Across the top of a bench instrument, one member ties two side walls together and carries two cassette bays, two front hoods and the head of a mast, about 60 N in all. Taking x from the rear, y from the middle and z from the bench, the walls offer ledges at z = 484, y = 306 to 326 on both sides; the bays hang at y = 220 each way from the same level, and the mast's flange lies on top at y = -137 to -28. The hoods drop onto a plane at x = 334, at z = 410 and 460, y = -322, -200, 124 and 322; a bar code reader and a tube sensor need the rear of that plane at y = -90 and -60, z about 290, a cable passes at y = -90, z = 424, and the bay mouths, 168 to 272 from the middle, stay open below z = 375. Yearly need: 300.

One bent sheet can give both the level for the bays and the upright plane for the hoods. I use 2 mm galvanised steel, laser-cut, with a single main bend.

The flat part runs from x = 218 to 334. Its front flange drops 94 mm to z = 392, above the bay mouths, and makes the rail stiff. If only the 43 mm of flange above the cable window carried the whole 60 N at mid-span, stress would be 60 x 638 / 4 / (2 x 43² / 6) = 16 MPa.

Between the bays a tongue 67 mm wide continues down to z = 276 and takes reader and sensor, which saves a bracket.

Each hood hangs in two keyholes, entered 9 mm above their seats, and is then screwed at its outer end. The cable window is 52 x 38 mm with rounded corners.

CAD program (CadQuery, mm):

```python
"""Top rail."""

import math

import cadquery as cq

BAY_WALL = 168  # inner wall of each bay
T = 2  # sheet
SETBACK = 2 * T  # from the outside corner to the start of a bend
CLINCH_M4 = 5.4
FRAME_Y = 306
FRAME_TOP = 484
MOUNT_X = 334  # the hoods are screwed to this plane
SCREW_Y, HANG_DROP = 322, 9  # each hood drops into keyholes with two studs at its inner end, and is screwed outside the side wall
HOOD_BOSSES = {side: [(y, z) for y in (inner, side * SCREW_Y) for z in (410, 460)] for side, inner in ((-1, -200), (1, 124))}
MOUNT_HALF, MOUNT_EAR = SCREW_Y + 8, 300
FRAME_TOP_SCREWS = [(x, FRAME_Y + 13) for x in (232, 278)]
HARNESS_WINDOW = (52, 38)
RAIL_WINDOW_Z = 424
MAST_TOP_SCREWS = [(318, y) for y in (-120, -46)]
BAY_Y, PIERCE_Y = 220, -90
BAY_HALF = BAY_Y - BAY_WALL
LINER_SCREWS = [(x, y) for x in (235, 295) for y in (-BAY_HALF - 11, BAY_HALF + 11)]
READER, TUBE_SENSOR = (PIERCE_Y, 292), (PIERCE_Y + 30, 290)


def shifted(points, by):
    return [(u + by[0], v + by[1]) for u, v in points]


def handed(points, side):
    return [(u, side * v) for u, v in points]


def both(points):
    return handed(points, -1) + handed(points, 1)


BAY_HOLES = shifted(LINER_SCREWS, (0, BAY_Y)) + shifted(LINER_SCREWS, (0, -BAY_Y))

top = FRAME_TOP + T
edge = [(218, FRAME_Y + 20), (MOUNT_EAR, FRAME_Y + 20), (MOUNT_EAR + 4, MOUNT_HALF), (MOUNT_X - SETBACK, MOUNT_HALF)]

# right-angled bend of inside radius T, and its flange
bend_x, bend_z = MOUNT_X - SETBACK, top - SETBACK
diagonal = math.sqrt(0.5)
flange = (
    cq.Workplane("XZ")
    .moveTo(MOUNT_X, top - 94)
    .lineTo(MOUNT_X, bend_z)
    .threePointArc((bend_x + 2 * T * diagonal, bend_z + 2 * T * diagonal), (bend_x, top))
    .lineTo(bend_x, FRAME_TOP)
    .threePointArc((bend_x + T * diagonal, bend_z + T * diagonal), (MOUNT_X - T, bend_z))
    .lineTo(MOUNT_X - T, top - 94)
    .close()
    .extrude(MOUNT_HALF, both=True)
)

# tongue for the reader and the tube sensor
tongue = cq.Workplane("XY", origin=(MOUNT_X - T, PIERCE_Y - 25, READER[1] - 16)).box(
    T, 67, top - 94 - (READER[1] - 16), centered=False
)

rail = (
    cq.Workplane("XY", origin=(0, 0, FRAME_TOP))
    .polyline(handed(edge, -1) + edge[::-1])
    .close()
    .extrude(T)
    .union(flange)
    .union(tongue)
)

rail = (
    rail.copyWorkplane(cq.Workplane("XY", origin=(0, 0, FRAME_TOP)))
    .pushPoints(both(FRAME_TOP_SCREWS))
    .circle(4.5 / 2)
    .cutBlind(T)
    .pushPoints(BAY_HOLES)
    .circle(3.4 / 2)
    .cutBlind(T)
    .pushPoints(MAST_TOP_SCREWS)
    .circle(CLINCH_M4 / 2)
    .cutBlind(T)
)

# Keyholes for the studs of each hood, and holes for its screws.
studs = [p for points in HOOD_BOSSES.values() for p in points[:2]]
screws = [p for points in HOOD_BOSSES.values() for p in points[2:]]
keyhole = cq.Sketch().rect(6.2, 6.2 + HANG_DROP).vertices().fillet(3).reset()
window = cq.Sketch().rect(*HARNESS_WINDOW).vertices().fillet(9).reset()

rail = (
    rail.copyWorkplane(cq.Workplane("YZ", origin=(MOUNT_X - T, 0, 0)))
    .pushPoints(shifted(studs, (0, HANG_DROP / 2)))
    .placeSketch(keyhole)
    .cutBlind(T)
    .pushPoints(shifted(studs, (0, HANG_DROP)))
    .circle(11 / 2)
    .cutBlind(T)
    .pushPoints(screws)
    .circle(4.5 / 2)
    .cutBlind(T)
    .pushPoints(shifted([(-12, 0), (12, 0)], READER) + shifted([(0, -6), (0, 6)], TUBE_SENSOR))
    .circle(3.4 / 2)
    .cutBlind(T)
    .pushPoints([(PIERCE_Y, RAIL_WINDOW_Z)])
    .placeSketch(window)
    .cutBlind(T)
)

result = rail
```
